Close a robotic mower's tub against hose jets and carry what stands on top. Millimetres: x from the drive axle (nose negative), z from the ground.

- Tub: rim z 150, wall 4, outside corners (-345, ±122), (-322, ±151), (-272, ±151), (-232, ±122), (118, ±122); seal in the next 5.5 outward. Bosses for 4.2 screws: (-357.5, ±22), (-357.5, ±95), (-297, ±163.5), (-200, ±134.5), (-115, ±134.5), (-48, ±134.5), (55, ±134.5), (130.5, ±55).
- Cutter and links: x -238 to -87, stopped at z 202.5; the upper link's tip, at x -91, would then be at z 204.
- Cam shaft: 11, at (-68, 0), O-ring 11 x 2.
- Shell posts: (-283, ±86) z 164; (12, ±97) z 194.
- Handle screws: (69, ±83), (94, ±83), z 194; 300 N lift.
- Display board: (-23, ±46), (38, ±46), z 208.4; five keys at x 14, pitch 20, under a glued foil; window 24 x 58 x 1.5 at (-13, 0); buzzer vent 5 at (36, 24), under a membrane.
- Stop key: guides (66, ±51), spring 10 across at (66, 0), travel 7.
- Rain electrodes: 3 across, glued in at (94, ±6), z 236.
- Shell's magnet holder: 14.3 wide at (-318, 0), moves ±10 along, ±4 across.
- Shell's harness socket: M12 with its own seal, at (-320, 36), z 164.

20,000 yearly.

This is one large cover at several heights, so it is injection moulded in PC-ABS, which is tough and holds its shape. The wall is 3.5 mm, with 1 to 2° of draft.

A 4 mm lip drops inside the tub's wall with 0.4 mm to spare and centres the lid. The 16 screws sit in ears outside the seal, at most 110 mm apart, so no screw hole opens into the dry room. Two gussets stiffen each ear.

The roof steps up where something needs it. A spine at z = 206 has its underside at 202.5, where the cutter stops. The upper link's tip rises to 204 and would strike a flat underside 1.3 mm before the cutter does, so a pocket 2 mm deep and 8 mm wide clears it by 0.5 mm. That leaves 1.5 mm of wall, beneath the knob. The tip isn't shortened instead, because both links are one moulding and the lower one's tip lies on the cam. Saddles at 194 carry the handle and rear posts, and a console at 218 covers the display board. The holes for posts and handle are blind, 14.5 mm deep in 18 mm bosses.

The cam shaft passes a collar with an O-ring seat. Round the magnet holder stands a fence with an opening of 34.3 x 22.3 mm, which ends the shell's travel at 10 and 4 mm. A notch drains it.

The model, in build123d:

```python
"""Lid."""

import math
from functools import cache
from build123d import *

DRAFT = 1.0
SIDES = (-1, 1)  # the mower's left, then its right
FLOAT, SIDE_FLOAT = 10, 4  # the shell gives so far along the mower, and across it
BUMP_AT = (-318, 0, 167)
BUMP_RING = (14.3, 3, 175)
SMALL = (2.9, 9.5, 5.5, 2.4, 2.3, 3.3, 6.5)
LARGE = (4.2, 16, 8, 3.5, 3.3, 4.7, 9)
BOARD_T = 1.6
TUB_WALL = 4
TUB_DRAFT = 2
RIM_Z = 150
TUB_PLAN = [(-345, 122, 16), (-322, 151, 22), (-272, 151, 22), (-232, 122, 30), (118, 122, 22)]
FLANGE_W = 8
LID_SCREWS = [(-357.5, 22, 180), (-357.5, 95, 180), (-297, 163.5, 90), (-200, 134.5, 90), (-115, 134.5, 90), (-48, 134.5, 90), (55, 134.5, 90), (130.5, 55, 0)]  # x, y and the way outward
EAR = [(6, 7, 5), (-6, 11, 0)]
EAR_REACH = 12.5
EAR_RIB_Y = 5.9
LID_WALL, LID_SET, LID_Z, LID_LIP = 3.5, TUB_WALL + 0.4, 164, 4
LID_RIB_Y = 88
SPINE, SPINE_Z, SPINE_RAMP = (-292, -25, -56, 56, 14), 206, ((-297, 186), (-215, 206))
SADDLE, SADDLE_Z = (-14, 107, -110, 110, 16), 194
CONSOLE, CONSOLE_Z, STEP_X, STEP_Z = (-36, 104, -62, 62, 10), 218, 48, 215
RAIN_TOWER, RAIN_Z, RAIN_AT, ELECTRODE = (87, 101, -15, 15, 5), 236, (94, 6), (3, 12, 5.2, 1.6)
LOOM_RIBS = [(-225, 95), (-140, 100), (-70, 100)]
BUZZER_AT = (36, 24)
VENT_D = 5
SOCKET_AT = (-320, 36)
GLAND_D = 12
POSTS = [(-283, 86, LID_Z), (12, 97, SADDLE_Z)]
CAM_X = -68
STEPS, STEP_ANGLE = 9, 36
CAM_SWING = (STEPS - 1) * STEP_ANGLE / 2
JOURNAL_D = 11
JOURNAL_Z = 195.7
LINK_TIP, TIP_GAP = (-91, 204), 0.5  # x and z of the upper link's tip when the cutter is at its stop, and the room over it
KNOB_D = 52
DISPLAY_X = -13
PANE = (24, 58)
PANE_T = 1.5
KEYS_X = 14
KEYS = 5
KEY_PITCH = 20
KEY_HOLE, KEY_H, KEY_GAP = 15, 9.5, 0.1  # the foil spans a hole over each switch, and clicks it at about 3 N
STOP_X = 66
STOP_Z = 222
STOP_POST_Y = 51
SPRING_D = 10
HANDLE_SCREWS = [(69, 83), (94, 83)]
DISPLAY_Z = CONSOLE_Z - KEY_GAP - KEY_H - BOARD_T
DISPLAY_SCREWS = [(-23, 46), (38, 46)]


def tan(degrees):
    return math.tan(math.radians(degrees))


def polar(r, degrees):
    return r * math.cos(math.radians(degrees)), r * math.sin(math.radians(degrees))


def both(half):
    """A closed outline from its half on the +y side."""
    return [*half, *[(p[0], -p[1], *p[2:]) for p in reversed(half)]]


def pairs(places):
    """Each place on the +y side with its twin on the -y side."""
    return [(p[0], side * p[1], *p[2:]) for p in places for side in SIDES]


def oblong(x0, x1, y0, y1, r=0):
    return [(x0, y0, r), (x1, y0, r), (x1, y1, r), (x0, y1, r)]


def centred(w, h, r, at=(0, 0)):
    return oblong(at[0] - w / 2, at[0] + w / 2, at[1] - h / 2, at[1] + h / 2, r)


def outline(corners, z, inset=0.0):
    """A level outline through corners (x, y, radius), moved inward by inset."""
    points = [Vector(x, y, z) for x, y, _ in corners]
    hand = math.copysign(1, sum(p.cross(q).Z for p, q in zip(points, points[1:] + points[:1])))
    arcs = []
    for k, (p, (_, _, r)) in enumerate(zip(points, corners)):
        a, b = (points[k - 1] - p).normalized(), (points[(k + 1) % len(points)] - p).normalized()
        bulge, half, middle = math.copysign(1, hand * b.cross(a).Z), math.radians(a.get_angle(b)) / 2, (a + b).normalized()
        p, r = p + middle * (bulge * inset / math.sin(half)), r and max(r - bulge * inset, 0.3)
        arcs.append((p + a * (r / math.tan(half)), p + middle * (r / math.sin(half) - r), p + b * (r / math.tan(half)), r))
    edges = []
    for (start, middle, end, r), following in zip(arcs, arcs[1:] + arcs[:1]):
        edges += [Edge.make_three_point_arc(start, middle, end)] if r else []
        edges.append(Edge.make_line(end, following[0]))
    return Wire(edges)


def prism(corners, z0, z1, draft=DRAFT, inset=0.0, past=0.0):
    """A drafted block that has the outline at z0 and narrows toward z1; past runs it on beyond z0."""
    start = z0 - math.copysign(past, z1 - z0)
    return Solid.make_loft([outline(corners, start, inset - past * tan(draft)), outline(corners, z1, inset + abs(z1 - z0) * tan(draft))], ruled=True)


def peg(d, z0, z1, draft=DRAFT, at=(0, 0)):
    """A drafted boss or core pin that is d across at z0 and narrows toward z1."""
    plane, high = Plane((at[0], at[1], z0), z_dir=(0, 0, z1 - z0)), abs(z1 - z0)
    return Solid.make_cone(d / 2, d / 2 - high * tan(draft), high, plane) if draft else Solid.make_cylinder(d / 2, high, plane)


def rib(a, b, z0, z1, t, draft=0.5):
    """A rib from a to b in plan, t thick at its root z0."""
    side = Vector(a[1] - b[1], b[0] - a[0]).normalized() * (t / 2)
    return prism([(p[0] + s * side.X, p[1] + s * side.Y, 0) for p, s in ((a, 1), (b, 1), (b, -1), (a, -1))], z0, z1, draft)


def one(shape):
    """The main solid that a boolean leaves."""
    return max(shape.solids(), key=lambda s: s.volume)


def boss(screw, at, root, tip):
    """A boss for a screw, which has its size at the tip."""
    return peg(screw[6] + 2 * abs(tip - root) * tan(0.5), root, tip, 0.5, at)


def pilot(screw, at, mouth, way, depth=None):
    """The cored hole of a thread-forming screw; way is +1 or -1 along z."""
    return peg(screw[4] + 0.05, mouth, mouth + way * (depth or screw[1] - 1), 0.5, at)


EARS = [Location((x, side * y, 0), (0, 0, side * heading)) for x, y, heading in LID_SCREWS for side in SIDES]


@cache
def lid_body(inset):
    (x0, z0), (x1, z1) = SPINE_RAMP
    ramp = Plane((x0, 0, z0 - inset * 1.03), z_dir=(z0 - z1, 0, x1 - x0))
    with BuildPart() as lid:
        add(prism(both(TUB_PLAN), RIM_Z, LID_Z - inset, TUB_DRAFT, LID_SET + inset, past=inset))
        add(one(prism(oblong(*SPINE), LID_Z - 8, SPINE_Z - inset, TUB_DRAFT, inset).split(ramp, Keep.BOTTOM)))
        add(prism(oblong(*SADDLE), LID_Z - 8, SADDLE_Z - inset, TUB_DRAFT, inset))
        add(prism(oblong(*CONSOLE), LID_Z - 8, CONSOLE_Z - inset, DRAFT, inset))
        add(prism(oblong(STEP_X, CONSOLE[1] + 5, -70, 70), STEP_Z - inset, CONSOLE_Z + 1, -TUB_DRAFT, -inset), mode=Mode.SUBTRACT)
        add(prism(oblong(*RAIN_TOWER), CONSOLE_Z - 8, RAIN_Z - inset, TUB_DRAFT, inset))
    return one(lid.part)


KEY_PLACES = [(KEYS_X, (k - (KEYS - 1) / 2) * KEY_PITCH) for k in range(KEYS)]
STOP_POSTS = pairs([(STOP_X, STOP_POST_Y)])


@cache
def make_lid():
    plan, roof = both(TUB_PLAN), CONSOLE_Z - LID_WALL
    with BuildPart() as lid:
        add(lid_body(0))
        add(prism(plan, RIM_Z, RIM_Z + LID_WALL, TUB_DRAFT, -FLANGE_W))
        # An ear for each screw, with a gusset on either side of its head
        slope = Plane((-EAR_REACH - LID_SET, 0, LID_Z - 1.5), z_dir=(0.4, 0, 1))
        gussets = [one(rib((-EAR_REACH - LID_SET - 1.5, y), (2, y), RIM_Z + 1, LID_Z - 1, 2.4).split(slope, Keep.BOTTOM)) for y in (-EAR_RIB_Y, EAR_RIB_Y)]
        lug = prism(both(EAR), RIM_Z, RIM_Z + LID_WALL, TUB_DRAFT).fuse(*gussets)
        add([ear * lug for ear in EARS])
        add(lid_body(LID_WALL), mode=Mode.SUBTRACT)
        # The lip that locates it in the tub
        add(prism(plan, RIM_Z, RIM_Z - LID_LIP, 3, LID_SET) - prism(plan, RIM_Z, RIM_Z - LID_LIP, -3, LID_SET + 2.4))
        # Ribs under the flat deck on each side of the spine
        webs = [((x, SPINE[3] + 1), (x, TUB_PLAN[-1][1] - LID_SET - 2.5)) for x, _ in LOOM_RIBS] + [((LOOM_RIBS[0][0], LID_RIB_Y), (LOOM_RIBS[-1][0], LID_RIB_Y))]
        add([rib((a[0], side * a[1]), (b[0], side * b[1]), LID_Z - 1, RIM_Z + 1, 2.4) for a, b in webs for side in SIDES])
        # Bosses for the shell's posts, the handle and the display board
        hung = [*pairs(POSTS), *[(x, y, SADDLE_Z) for x, y in pairs(HANDLE_SCREWS)]]
        add([boss(LARGE, (x, y), z - 1, z - 18) for x, y, z in hung])
        add([boss(SMALL, at, roof + 1, DISPLAY_Z + BOARD_T) for at in pairs(DISPLAY_SCREWS)])
        # The cam's collar and the knob's ticks
        add(peg(JOURNAL_D + 8, SPINE_Z - 1, JOURNAL_Z + 0.3, DRAFT, (CAM_X, 0)))
        ticks = [[(CAM_X + polar(r, a)[0], polar(r, a)[1]) for r in (KNOB_D / 2 + 2, KNOB_D / 2 + 7)] for a in range(int(180 - CAM_SWING), int(181 + CAM_SWING), STEP_ANGLE)]
        add([rib(a, b, SPINE_Z, SPINE_Z - 0.5, 1.2, 10) for a, b in ticks], mode=Mode.SUBTRACT)
        # A pocket in the spine's underside for the upper link's tip. It slopes with the link, which spares the wall under the tick
        tip_x, tip_top = LINK_TIP[0], LINK_TIP[1] + TIP_GAP
        pocket = prism(oblong(tip_x - 11, tip_x + 3, -4, 4, 2), SPINE_Z - LID_WALL - 1, tip_top)
        add(one(pocket.split(Plane((tip_x, 0, tip_top), z_dir=(-0.2, 0, 1)), Keep.BOTTOM)), mode=Mode.SUBTRACT)
        # A ring round the shell's magnet holder ends its float; a notch drains it
        (bx, by, _), (holder, wall, top) = BUMP_AT, BUMP_RING
        room = centred(holder + 2 * FLOAT, holder + 2 * SIDE_FLOAT, 10, (bx, by))
        fence = prism(room, LID_Z - 1, top, DRAFT, -wall) - prism(room, top, LID_Z - 1)
        add(fence - rib((bx, by), (bx, by - 2 * holder), top, LID_Z - 1, 2.4, DRAFT))
        # Guides of the stop key. The sleeve is wider across the mower, so that a key pressed at one end rocks and doesn't jam
        add([peg(6.2, STEP_Z - 1, STOP_Z + 3, 0.5, at) for at in STOP_POSTS])
        add(peg(SPRING_D + 10.8, STEP_Z - 1, STOP_Z + 11, 0.5, (STOP_X, 0)))
        add(prism(centred(SPRING_D + 5.2, SPRING_D + 6.8, 7, (STOP_X, 0)), STOP_Z + 11, STEP_Z, 0.5), mode=Mode.SUBTRACT)
        holes = [ear * peg(LARGE[5] + 0.3, RIM_Z, RIM_Z + LID_WALL, 0) for ear in EARS]
        holes += [pilot(LARGE, (x, y), z, -1, 14.5) for x, y, z in hung]
        holes += [pilot(SMALL, at, DISPLAY_Z + BOARD_T, 1, 8.4) for at in pairs(DISPLAY_SCREWS)]
        holes += [pilot(SMALL, at, STOP_Z + 3, -1, 10) for at in STOP_POSTS]
        holes += [peg(JOURNAL_D + 0.3, SPINE_Z, JOURNAL_Z, 0, (CAM_X, 0)), peg(JOURNAL_D + 3.3, SPINE_Z, SPINE_Z - 2.6, 0, (CAM_X, 0))]
        holes += [peg(GLAND_D + 0.2, LID_Z, LID_Z - 4, 0, SOCKET_AT)]
        holes += [peg(ELECTRODE[0] + 0.1, RAIN_Z, RAIN_Z - 4, 0, at) for at in pairs([RAIN_AT])]
        holes += [peg(KEY_HOLE, CONSOLE_Z, roof - 1, DRAFT, at) for at in KEY_PLACES] + [peg(VENT_D, CONSOLE_Z, roof - 1, DRAFT, BUZZER_AT)]
        pane = oblong(DISPLAY_X - PANE[0] / 2, DISPLAY_X + PANE[0] / 2, -PANE[1] / 2, PANE[1] / 2, 2)
        holes += [prism(pane, CONSOLE_Z, CONSOLE_Z - PANE_T, DRAFT, -0.25), prism(pane, CONSOLE_Z, roof - 1, DRAFT, 2.5)]
        add(holes, mode=Mode.SUBTRACT)
    return one(lid.part)


result = make_lid()
```
